- The robot's front hood has a corner face that slopes back at 50° to the ground. Behind it an ultrasonic sensor must look out level.
- Hood: 2 mm sheet with a 36 mm hole. Datum: that hole's centre. Two 3.4 mm screw holes lie 26 mm up the slope, 10 mm to either side.
- Sensor: body 19 mm across and 16 mm long, with a front flange 25 mm across and 3 mm thick. It is bedded in sealant from the front, and its lead leaves at the back.
- No part of the sensor may stand out of the hood.
- Rain reaches the hole, and none may pass into the hood.
- Only the sensor's own small weight loads it.
- 120 a year.

A level bore behind a 50° slope stands 40° off the hood's square, which is awkward to mill or mould but costs nothing extra in a print. At 120 a year a print also saves the tool. Tough resin is chosen over filament because it comes out watertight.

The bore is 26 mm, so the 25 mm flange drops in. On the slope its mouth is 26 ÷ cos 40° = 34 mm long, inside the hood's 36 mm hole.

The seat lies 19 mm behind the hood's inner face. At the flange's top edge the slope has receded by 12.5 ÷ tan 50° = 10.5 mm, and the flange's front is 16 mm back, so it stays 5.5 mm inside. An 8 mm floor with a 19 mm hole holds the body.

A 4 mm plate lies against the hood. It thickens to 9 mm at the two screws, whose 2.3 mm holes suit tapping screws.

A dry plate would let the rain in: both screws stand above the hole, the screw holes run right through, and the hood's lower edge stands 0.5 mm above the bore's floor, so that water lies against the joint. The plate is therefore bedded in elastic sealant all round the hole and round both screws, and the screws are driven in with sealant on their threads. At the sides the plate laps the hood by only 2 mm, so what squeezes out is smoothed into the corner between plate and hole. No screw holds the plate's lower edge, so the sealant is one that sets, and the edge is kept pressed to the hood until it has.

The part in CadQuery (millimetres):

```python
"""Sonar pocket."""

import cadquery as cq

LID_T = 2
SLOPE = 50
SONAR_D = 19
SONAR_DEPTH = 19
SONAR_BORE = 26
POCKET_SCREWS = [(-10, 26), (10, 26)]
POCKET_T = 9

# from a facet to the level axis of a sensor behind it
LEVEL = cq.Workplane("XY", origin=(0, 0, -LID_T)).transformed(rotate=(90 - SLOPE, 0, 0))


def sonar_pockets(body, across):
    """Level sockets behind a facet, each for one ultrasonic sensor."""
    sockets = [(u, 0) for u in across]

    def boss(d, z0, z1):
        return LEVEL.workplane(offset=z0).pushPoints(sockets).circle(d / 2).extrude(z1 - z0)

    return (
        body.union(boss(SONAR_BORE + 7, -SONAR_DEPTH - 8, 20))
        .cut(boss(SONAR_BORE, -SONAR_DEPTH, 40))
        .cut(boss(SONAR_D, -60, 0))
        .cut(cq.Workplane("XY", origin=(0, 0, -LID_T)).rect(240, 160).extrude(60 + LID_T))
    )


def make_sonar_pocket():
    """Its plate is bedded on the hood in setting sealant, all round the hole and both screws."""
    back = cq.Workplane("XY", origin=(0, 0, -LID_T))
    y0, y1 = 18, POCKET_SCREWS[0][1] + 5
    plate = back.rect(40, 44).extrude(-4)
    screw_block = back.center(0, (y0 + y1) / 2).rect(30, y1 - y0).extrude(-POCKET_T)
    pocket = sonar_pockets(plate.union(screw_block), [0])
    screws = cq.Workplane("XY").pushPoints(POCKET_SCREWS).circle(2.3 / 2).extrude(-LID_T - POCKET_T)
    return pocket.cut(screws)


result = make_sonar_pocket()
```
